Design the closing cover for a strain wave reducer in a robot's pivot drive, 40 a year. It keeps the grease in and supports the input shaft.

The datum is the free face of the reducer's fixed ring; distances run away from the ring. The ring is 155 mm in diameter and 19 wide, with sixteen 9 mm holes on a 140 circle. M8 screws through cover and ring enter the housing behind. The wave generator turns inside the ring, and its hub, 42 mm across, stands out 8.2.

The input shaft is 15 mm and runs in a 15 × 32 × 9 ball bearing, which lies from 13 to 22 and must hold the shaft both ways. A 12 mm mounting plate with a 50 mm bore rests from 12 to 24, and has to be fastened to the cover. A chain wheel turns from 25 outward.

All the seats share one axis, so the cover is turned from 6061-T6 and then drilled.

A rim reaches 4 mm over the fixed ring at 155 mm and centres the cover on it. Inside, a 118 mm recess clears the wave generator, and a smaller one leaves 0.8 mm to its hub.

The bearing seat is bored 0.02 under size. A 2 mm lip stops the bearing on one side and a circlip on the other, so it holds the shaft both ways. The cover has no seat for a shaft seal, so the bearing must be a sealed one (2RS) to keep the grease in. The cover ends at 24, which leaves 1 mm to the chain wheel.

The sixteen M8 heads are sunk 8 mm in the 12 mm flange, flush under the mounting plate. Four M6 threads for that plate lie on the same circle, midway between heads, with 3.7 mm of metal to each counterbore. The 49.8 mm spigot has 0.2 mm of play in the plate's bore, so the plate can't pull the cover out of line with the reducer.

CAD program (CadQuery, mm):

```python
"""Reducer cover. The datum, the ring's free face, lies at z = 52, and z runs toward the ring: a distance of 24 is z = 28."""

import cadquery as cq

METRIC = {8: (9, 13)}  # ISO 273 medium hole, cap head
LEAD_IN = 0.5
N7 = 0.02
BEARINGS = {"6002": (15, 32, 9)}  # ISO 15: bore, outside, width
SEATS = {"6002": BEARINGS["6002"][1] - N7}
STRAIN_WAVE_CUP_OD = 155  # circular spline outer diameter, h7
STRAIN_WAVE_CUP_PCD = 140  # its bolt circle
STRAIN_WAVE_CUP_N = 16  # its screws, class 12.9
PLATE_IN, PLATE_T = 28, 12
PLATE_OUT = PLATE_IN + PLATE_T
SPLINE_Z = 52
SPLINE_TURN = 180 / STRAIN_WAVE_CUP_N
SPLINE_D = STRAIN_WAVE_CUP_OD
HOUSING_D = 160
COVER_SPIGOT, COVER_PLAY, COVER_SUNK = 50, 0.2, 8  # the drive plate rides on the covers and doesn't place them
INNER_BEARING_Z = 30
INNER_BEARING_END = INNER_BEARING_Z + BEARINGS["6002"][2]
CLIP_GROOVE_D, CLIP_GROOVE_W = 33.7, 1.3  # DIN 472, for a bore of 32

RIM_Z = SPLINE_Z + 4
SPIGOT_R = (COVER_SPIGOT - COVER_PLAY) / 2
FLANGE_R = (HOUSING_D - 3) / 2
HOUSING_R = HOUSING_D / 2
SEAT_R = SEATS["6002"] / 2
SPLINE_R = SPLINE_D / 2

# Half the section of the turned piece, as (r, z); each outer corner has a chamfer.
OUTSIDE = [
    (SPIGOT_R - LEAD_IN, PLATE_IN),
    (SPIGOT_R, PLATE_IN + LEAD_IN),
    (SPIGOT_R, PLATE_OUT),
    (FLANGE_R - LEAD_IN, PLATE_OUT),
    (FLANGE_R, PLATE_OUT + LEAD_IN),
    (FLANGE_R, PLATE_OUT + 2),
    (HOUSING_R - LEAD_IN, PLATE_OUT + 2),
    (HOUSING_R, PLATE_OUT + 2 + LEAD_IN),
    (HOUSING_R, RIM_Z - LEAD_IN),
    (HOUSING_R - LEAD_IN, RIM_Z),
]
BORE = [
    (27 / 2 + LEAD_IN, PLATE_IN),
    (27 / 2, PLATE_IN + LEAD_IN),
    (27 / 2, INNER_BEARING_Z - LEAD_IN),
    (27 / 2 + LEAD_IN, INNER_BEARING_Z),
    (SEAT_R, INNER_BEARING_Z),
    (SEAT_R, PLATE_OUT + 3 - LEAD_IN),
    (SEAT_R + LEAD_IN, PLATE_OUT + 3),
    (48 / 2, PLATE_OUT + 3),
    (48 / 2, PLATE_OUT + 6 - LEAD_IN),
    (48 / 2 + LEAD_IN, PLATE_OUT + 6),
    (118 / 2, PLATE_OUT + 6),
    (118 / 2, SPLINE_Z - LEAD_IN),
    (118 / 2 + LEAD_IN, SPLINE_Z),
    (SPLINE_R, SPLINE_Z),
    (SPLINE_R, RIM_Z - LEAD_IN),
    (SPLINE_R + LEAD_IN, RIM_Z),
]

cover = cq.Workplane("XZ").polyline(OUTSIDE + BORE[::-1]).close().revolve(360, (0, 0, 0), (0, 1, 0))

clip_groove = (
    cq.Workplane("XY")
    .workplane(offset=INNER_BEARING_END)
    .circle(CLIP_GROOVE_D / 2)
    .extrude(CLIP_GROOVE_W)
)
cover = cover.cut(clip_groove)

# The screws go in from the plate's outer face, which looks down.
screw_face = cq.Workplane(cq.Plane(origin=(0, 0, PLATE_OUT), xDir=(1, 0, 0), normal=(0, 0, -1)))
clearance_d, head_d = METRIC[8]
cover = (
    cover.copyWorkplane(screw_face)
    .polarArray(STRAIN_WAVE_CUP_PCD / 2, SPLINE_TURN, 360, STRAIN_WAVE_CUP_N)
    .cboreHole(clearance_d, head_d + 1, COVER_SUNK)
)

# M6 threads at their major diameter
cover = (
    cover.copyWorkplane(screw_face)
    .polarArray(STRAIN_WAVE_CUP_PCD / 2, 45, 360, 4)
    .hole(6)
)

result = cover
```
